The last pinion of a servo's gear train passes 0.28 N m at stall to the output wheel, at up to 490 rpm. Measured upward from its lower end, the output wheel's teeth lie at 0 to 3.2 mm; it has 31 teeth of module 0.5, 20 degrees, shifted inward by 0.4 module, on an axis 10.5 mm away. A driving wheel 1.9 mm thick sits on the same axis at 3.6 to 5.5 mm, must turn with the pinion, and has a bore that can be broached to suit. Both run on a hardened 1.5 mm pin between another gear's end, just below, and a brass bush face, 3 mm across, at 5.65 mm. It is greased, must stay light, and works from -20 to +60 °C. Yearly need: 30,000.

The centre distance leaves 11 teeth, shifted outward by 0.4 module to avoid undercut; the tips measure 6.9 mm.

To carry the driving wheel, the teeth simply run on upward, turned down to a 6.0 mm stub 1.9 mm long. They key into the wheel's broached bore, so eleven flanks share the torque at about 12 MPa and no press fit has to hold it. This also lets one hobbing pass cut both the gear and the key.

I choose 7075-T6 for its strength at low mass. At stall the flanks come close to yield, which leaves little margin for a knock. The blank is turned, drilled and reamed, hobbed on its bore, and nickel-plated all over, so the bore is lined where it runs on the hard pin. It is 1.53 mm as cut, about 1.52 plated. A pip 2.6 mm across and 0.1 high at the top makes only a small ring rub on the bush.

CAD program (CadQuery, mm):

```python
"""Third pinion."""

from math import acos, cos, pi, radians, sin, tan
import cadquery as cq

PRESSURE_ANGLE, PINION_BACKLASH = 20, 0.01
STAGES = [
    dict(module=0.3, pinion=10, wheel=50, face=0.8, shift=0.4, backlash=0.06),  # motor to first gear
    dict(module=0.3, pinion=11, wheel=49, face=1.2, shift=0.4, backlash=0.05),  # first to second
    dict(module=0.3, pinion=15, wheel=45, face=1.9, shift=0.3, backlash=0.04),  # second to third
    dict(module=0.5, pinion=11, wheel=31, face=3.2, shift=0.4, backlash=0.06),  # third to output
]
PINIONS = [dict(module=s["module"], teeth=s["pinion"], shift=s["shift"], backlash=PINION_BACKLASH) for s in STAGES]
FACES = [s["face"] for s in STAGES]
Z_DECK = 13.1
DECK_T = 1.0
Z_DECK_TOP = Z_DECK + DECK_T
END_FLOAT = 0.15  # in all, of the gears on each pin and of the output
GEAR_GAP = 0.4
BUSH_PROUD, PIP_H, PIP_D = 0.15, 0.1, 2.6  # a bush stands over its boss and a pinion's pip over its wheel, so that only these rub
CENTRE_PLAY = END_FLOAT / 3
Z_DECK_THRUST = Z_DECK_TOP + BUSH_PROUD  # face of the bush
Z_FIRST_WHEEL = Z_DECK_THRUST + CENTRE_PLAY + PIP_H
Z_SECOND_WHEEL = Z_FIRST_WHEEL + FACES[0] + GEAR_GAP
Z_THIRD_PINION = Z_SECOND_WHEEL + FACES[1] + GEAR_GAP
Z_THIRD_WHEEL = Z_THIRD_PINION + FACES[3] + GEAR_GAP
RUNNING_BORE = 1.53  # 1.52 once plated
STUB_DS = [3.7, 4.8, 6]
LEAD_IN = 0.1


def polar(radius, angle):
    return radius * cos(angle), radius * sin(angle)


def tip_diameter(module, teeth, shift, **_):
    return module * (teeth + 2 + 2 * shift)


def gear_outline(module, teeth, shift, backlash):
    """Involute spur teeth, one of them on +x. Each flank is an arc through three points of the involute, and the root is rounded."""
    pressure = radians(PRESSURE_ANGLE)
    base = module * teeth / 2 * cos(pressure)
    tip = tip_diameter(module, teeth, shift) / 2
    root = tip - 2.25 * module
    heel = root + 0.25 * module
    foot = max(base, heel)
    thickness = module * (pi / 2 + 2 * shift * tan(pressure)) - backlash

    def half_tooth(radius):
        local = acos(min(base / radius, 1))
        return thickness / (module * teeth) + tan(pressure) - pressure - tan(local) + local

    middle = (foot + tip) / 2
    foot_angle, middle_angle, tip_angle = [half_tooth(r) for r in (foot, middle, tip)]
    pitch = 2 * pi / teeth

    outline = cq.Workplane("XY").moveTo(*polar(heel, -foot_angle))
    for k in range(teeth):
        turn = k * pitch
        if foot > heel:
            outline = outline.lineTo(*polar(foot, turn - foot_angle))
        outline = (
            outline.threePointArc(polar(middle, turn - middle_angle), polar(tip, turn - tip_angle))
            .threePointArc(polar(tip, turn), polar(tip, turn + tip_angle))
            .threePointArc(polar(middle, turn + middle_angle), polar(foot, turn + foot_angle))
        )
        if foot > heel:
            outline = outline.lineTo(*polar(heel, turn + foot_angle))
        outline = outline.threePointArc(polar(root, turn + pitch / 2), polar(heel, turn + pitch - foot_angle))
    return outline.close()


def stub_profile(length, stub_d, stub_l):
    """The turned pip and stub as (diameter, z), from the top down to the full teeth."""
    end = length + stub_l
    return [(PIP_D, end + PIP_H), (PIP_D, end), (stub_d - 4 * LEAD_IN, end), (stub_d, end - 2 * LEAD_IN), (stub_d, length)]


def pinion(gear, length, bore, stub_d, stub_l):
    top = length + stub_l + PIP_H
    stub = [(d / 2, z) for d, z in stub_profile(length, stub_d, stub_l)]
    turned_away = (
        cq.Workplane("XZ")
        .polyline([*stub, (stub_d, length), (stub_d, top)])
        .close()
        .revolve(360, (0, 0, 0), (0, 1, 0))
    )
    return (
        gear_outline(**gear)
        .extrude(top)
        .cut(turned_away)
        .cut(cq.Workplane(obj=cq.Solid.makeCone(bore / 2 + LEAD_IN, bore / 2, LEAD_IN)))
        .faces(">Z")
        .workplane(origin=(0, 0, top))
        .cskHole(bore, bore + 2 * LEAD_IN, 90)
    )


THIRD_PINION = dict(gear=PINIONS[3], length=Z_THIRD_WHEEL - Z_THIRD_PINION, bore=RUNNING_BORE, stub_d=STUB_DS[2], stub_l=FACES[2])

result = pinion(**THIRD_PINION)
```
